We need the face of a small robot's sensor head. It is clamped between an ultrasonic board in front and two cheeks behind, and shades the servos at the back.

Datum: the middle of the board, which measures 45 x 20 mm. Four 1.7 x 10 screws at ±20.5 and ±8 mm pass through the 1.6 mm board and this part, and need at least 4 mm of thread in the cheeks. Chips 1.5 mm high cover the board's back to 13 mm on either side. Its four-pin header points up. The lead's socket is 10.2 mm wide, 2.5 mm thick and 14 mm long; it starts 10 mm above the datum, with its mid-plane 3.8 mm behind the board's back. It must slide off upward with the head assembled. A 3 mm signal lamp has to show from the front. Full sun, 70 °C, 20 a year.

A flat plate does the job, so I print it in ASA, lying on its back. It is 3 mm thick: the 10 mm screws lose 4.6 mm to board and hood, and 5.4 mm is left for the cheeks.

The plate is 56 mm wide and about 52 mm high, to shade what stands behind. A gap 33 mm wide, open at the bottom, clears the chips and leaves a leg 11.5 mm wide on each side for the screws.

Above the board a window, 12.5 mm high, gives access to the header. The lead's socket reaches past the window's top edge, so a channel 12 mm wide and 1 mm deep in the plate's back lets it slide out, with about 0.5 mm to spare.

A ring at the window's upper edge holds the lamp in a 3.1 mm hole. The brow leans forward by 10 degrees above a crease, and a round lug stands at one end of the window. In printing, the brow rises from the bed at only 10 degrees, to about 2 mm at its top edge, so it needs support underneath.

The model, in FreeCAD:

```python
"""Hood. It lies on its back at z = 0, with y up the head. The middle of the board is over the origin, and the board's back at z = 3."""

import FreeCAD as App
import Part
from FreeCAD import Vector

CLEAR_17 = 2
SONAR_HOLES = (41, 16)
HOOD_W, HOOD_T, HOOD_BOTTOM, HOOD_TOP, HOOD_R, HOOD_FOOT_R = 56, 3, -11.5, 40, 21, 5
BROW_Y, BROW_LEAN = 28, 10  # above this crease the hood leans forward
PLUG_WAY = (12, 1)  # in the hood's back
WINDOW_LEFT, WINDOW_RIGHT, WINDOW_BOTTOM, WINDOW_TOP, CHIP_GAP_W = -18, 23.5, 11, 23.5, 33
HOOD_LUG, HOOD_LUG_D, LAMP_AT = (-16.5, 16), 7.5, (13.5, 22.5)

window_h = WINDOW_TOP - WINDOW_BOTTOM

hood = Part.makeBox(HOOD_W, HOOD_TOP - HOOD_BOTTOM, HOOD_T, Vector(-HOOD_W / 2, HOOD_BOTTOM, 0))
uprights = [e for e in hood.Edges if abs(e.CenterOfMass.z - HOOD_T / 2) < 0.01]
hood = hood.makeFillet(HOOD_R, [e for e in uprights if e.CenterOfMass.y > HOOD_TOP - 0.01])
uprights = [e for e in hood.Edges if abs(e.CenterOfMass.z - HOOD_T / 2) < 0.01]
hood = hood.makeFillet(HOOD_FOOT_R, [e for e in uprights if e.CenterOfMass.y < HOOD_BOTTOM + 0.01])
hood = hood.makeFillet(1, [e for e in hood.Edges if e.CenterOfMass.z > HOOD_T - 0.01])

crease = Vector(0, BROW_Y, HOOD_T)
above = Part.makeBox(2 * HOOD_W, HOOD_TOP, 3 * HOOD_T, Vector(-HOOD_W, BROW_Y, -HOOD_T))
brow = hood.common(above).rotated(crease, Vector(1, 0, 0), BROW_LEAN)
hood = hood.cut(above)
section = max(hood.Faces, key=lambda f: f.CenterOfMass.y)
bend = section.revolve(crease, Vector(1, 0, 0), BROW_LEAN)
hood = hood.fuse(bend).fuse(brow).removeSplitter()

# the sonar's plug slides off behind the top bar
plug_way = Part.makeBox(PLUG_WAY[0], HOOD_TOP, HOOD_T,
                        Vector(-PLUG_WAY[0] / 2, WINDOW_BOTTOM, PLUG_WAY[1] - HOOD_T))
hood = hood.cut(plug_way)

window = Part.makeBox(WINDOW_RIGHT - WINDOW_LEFT - window_h / 2, window_h, HOOD_T,
                      Vector(WINDOW_LEFT, WINDOW_BOTTOM, 0))
window_end = Part.makeCylinder(window_h / 2, HOOD_T,
                               Vector(WINDOW_RIGHT - window_h / 2, WINDOW_BOTTOM + window_h / 2, 0))
chip_gap = Part.makeBox(CHIP_GAP_W, WINDOW_BOTTOM - HOOD_BOTTOM, HOOD_T,
                        Vector(-CHIP_GAP_W / 2, HOOD_BOTTOM, 0))
window = window.fuse(window_end).fuse(chip_gap).removeSplitter()
window = window.cut(Part.makeCylinder(HOOD_LUG_D / 2, HOOD_T, Vector(*HOOD_LUG, 0)))
window = window.cut(Part.makeCylinder(2.6, HOOD_T, Vector(*LAMP_AT, 0)))
hood = hood.cut(window)

hood = hood.cut(Part.makeCylinder(1.55, HOOD_T, Vector(*LAMP_AT, 0)))
for x in (-SONAR_HOLES[0] / 2, SONAR_HOLES[0] / 2):
    for y in (-SONAR_HOLES[1] / 2, SONAR_HOLES[1] / 2):
        hood = hood.cut(Part.makeCylinder(CLEAR_17 / 2, HOOD_T, Vector(x, y, 0)))

result = hood.removeSplitter()
Part.show(result)
```
